This is the screw that pulls a prosthetic finger closed. It is turned through a gear at one end and draws a nut along at the other, and it must hold its load with the motor off.

Zero is the rear face of a thrust ball bearing, 3 x 8 x 3.5 mm, that lies ahead of it. Behind zero, a bronze bush leaves a space 6.3 mm across and 1.15 mm long. From there its 3.03 mm bore runs to -4.5. A gear with a 2.98 mm bore takes the space from -4.8 to -7.8. Ahead, the nut has an 8 mm bronze thread, M3 x 0.5, whose rear end travels between 5.3 and 26.3. Its bore is blind; with the nut fully back, the floor is at 31.2.

The pull is 404 N standing, with the nut at the far end of its travel, and 150 N while turning with 36 mN m. Grease is packed for life. 4,000 a year, please.

Everything runs on one 3 mm diameter, with a collar that passes the pull into the thrust bearing. The collar is 6 mm across and 1 mm thick, so it has 0.15 mm of end play in its space.

The thread starts 5 mm ahead of the collar, just before the nut's rearmost position. Between them a plain journal carries the bearing. The tip is at 30.9 mm, 0.3 mm short of the blind floor. I use all that length because the nut, at its far end, has only about 4.6 mm of thread left to grip, and the full 404 N comes there. On the thread's stress area of 5.03 mm² that is 404 / 5.03 = 80 MPa.

A 0.5 mm lead on M3 gives a lead angle of 3.4°, below the friction angle of greased bronze, so the screw holds by itself.

The blank is cold headed from 304 wire, which gathers the collar without cutting the rest away, and the thread is rolled smooth. The seats of bearing, bush and gear are ground, as are both collar faces. The gear presses on with 0.02 mm.

The part in FreeCAD (millimetres):

```python
"""Lead screw."""

import FreeCAD as App
import Part
from FreeCAD import Vector

SCREW_TIP_X = -30.1
BEARING_X = -57.5
REAR_X = -65
THRUST = (3, 8, 3.5)
COLLAR = (6, 1)
GEAR_W = 3
GEAR_GAP = 0.8
COLLAR_X, GEAR_X = BEARING_X - THRUST[2], REAR_X - GEAR_GAP - GEAR_W
SCREW_L = SCREW_TIP_X - COLLAR_X
STUB_L = COLLAR_X - GEAR_X
LEAD_SCREW = [(0, -STUB_L), (1.3, -STUB_L), (1.5, 0.2 - STUB_L), (1.5, -COLLAR[1]), (COLLAR[0] / 2, -COLLAR[1]), (COLLAR[0] / 2, 0), (1.5, 0), (1.5, SCREW_L - 0.4), (1.1, SCREW_L), (0, SCREW_L)]
profile = [Vector(x, 0, z) for x, z in LEAD_SCREW]

piece = Part.Face(Part.makePolygon(profile + profile[:1])).revolve(Vector(0, 0, 0), Vector(0, 0, 1), 360)

result = piece
Part.show(result)
```
